- Covers the top of a purge cabinet round a wafer carrier's stage. It must never touch the stage, which is levelled separately.
- Datum: wafer axis, y to the rear, heights from the frame's top.
- Stage: 248 mm wide from y -150 to 83, then 320 mm wide to y 145; underside 4.3 mm up. Its nozzle nuts (28 mm across) pass down at (±79, -131), (±79, 107) and (±140, 109), its 12 mm posts at (±110, -100) and (±110, 132). Its clamp, with a foot at x ±20, y 109 to 139, and its circuit board, at x -95 to 80, y -134 to 52, hang under it and go down with it.
- Supports: side rails x ±310.7 to ±348.8, front rail to y -150.6, rear rail y 194 to 232, two 25.4 mm bars along x ±110.
- Neighbours: console edge y -156, back wall y 232, cabinet sides x ±350.
- Wings cover x ±310 to ±350 behind y -5. Two M5 bolts each from below, at x ±329.7, y 27 and 122.
- Leaning hands, knocks from carriers, alcohol wiping. 30 yearly.

The stage has its own supports, so the deck only has to cover, and to keep clear. At 2.28 mm thick it leaves 2 mm under the stage. It is 5052 aluminium, laser cut and anodised: the oxide is part of the surface, so a knock from a carrier does not chip it as it would paint.

The sheet is 700 x 387.5 mm. Its opening follows the stage's T shape but is 4 to 9 mm smaller on every side, so the stage hides the edge. It is 238 mm wide, then 312 mm from y 92 to 141, which lets the posts, nozzle nuts, clamp and circuit board through. Its long sides still rest 3.7 mm on the two bars, so a leaning hand does not bend a free edge.

Six 5.3 mm holes take M4 screws, all placed clear of the wings so that the screws stay reachable. Four 6.5 mm holes let the wings' bolts through.

The part in build123d (millimetres):

```python
"""Deck. The origin is in the cabinet's middle, on the frame's top: y here is the brief's y less 37."""

from build123d import *

X, Y, Z = Vector(1, 0, 0), Vector(0, 1, 0), Vector(0, 0, 1)
HERE = Location()
CUT = Mode.SUBTRACT
BOTH = (-1, 1)


def seat(point, out, across=None):
    """A place whose z points out of a face."""
    return Plane(point, x_dir=across if across is not None else (Y if abs(Vector(out).X) > 0.9 else X), z_dir=out).location


def seats(points, out, on=HERE):
    return [on * seat(p, out) for p in points]


SHEET = 1.21
ALU = 2.28
TUBE = 38.1
TUBE_WALL = 2
WIDE = {4: 5.3, 5: 6.5}  # clearance where a sheet meets the welded frame or a stack of fittings
WIDTH = 700
DECK_Z = 880
LOAD_Z = 900
SIDE_X = WIDTH / 2
DECK_Y = -192.5
WALL_Y = 195
FRAME_X = SIDE_X - SHEET
FRAME_TOP = DECK_Z - ALU
POST_X = FRAME_X - TUBE / 2
DECK_AT = Pos(Z=FRAME_TOP)
DECK_SCREWS = seats([(s * x, y, DECK_Z) for s in BOTH for x, y in ((327, -154), (327, -84), (262, WALL_Y - TUBE / 2))], Z)
WING_BOLTS = seats([(s * POST_X, y, FRAME_TOP - TUBE_WALL) for s in BOTH for y in (-10, 85)], -Z)
STAGE_AT = Pos(0, -37, LOAD_Z)
STAGE_HALF = 124
EAR_HALF = 160
STAGE_FRONT = -150
EAR_FRONT = 83
STAGE_BACK = 145


def outline(corners):
    """A sketch through corners (u, v) or (u, v, radius)."""
    with BuildSketch(mode=Mode.PRIVATE) as sketch:
        Polygon(*[c[:2] for c in corners], align=None)
        for c in corners:
            if len(c) > 2 and c[2]:
                fillet(sketch.vertices().sort_by_distance((c[0], c[1], 0))[0], c[2])
    return sketch.sketch


def oblong(x0, x1, y0, y1, r=0):
    return outline([(x0, y0, r), (x1, y0, r), (x1, y1, r), (x0, y1, r)])


def mirrored(right):
    """The corners of a symmetric outline, from those of its right half."""
    return right + [(-c[0], *c[1:]) for c in reversed(right)]


def prism(sketch, z0, z1, mode=Mode.ADD, at=HERE):
    extrude(at * Pos(Z=min(z0, z1)) * sketch, abs(z1 - z0), dir=Plane(at).z_dir, mode=mode)


def drill(places, d, depth, home=HERE):
    """Holes into the faces at these places, for a piece that stands at home."""
    with Locations(*[home.inverse() * p * Pos(Z=-depth / 2) for p in places]):
        Cylinder(d / 2, depth, mode=CUT)


x, ear = STAGE_HALF - 5, EAR_HALF - 4
with BuildPart() as part:
    prism(oblong(-SIDE_X, SIDE_X, DECK_Y, WALL_Y, 1), 0, ALU)
    prism(outline(mirrored([(x, STAGE_FRONT + 4, 6), (x, EAR_FRONT + 9, 3), (ear, EAR_FRONT + 9, 12), (ear, STAGE_BACK - 4, 6)])),
          0, ALU, CUT, Pos(Y=STAGE_AT.position.Y))  # under the stage
    drill(DECK_SCREWS, WIDE[4], ALU, DECK_AT)
    drill(WING_BOLTS, WIDE[5], 45, DECK_AT)

result = part.part
```
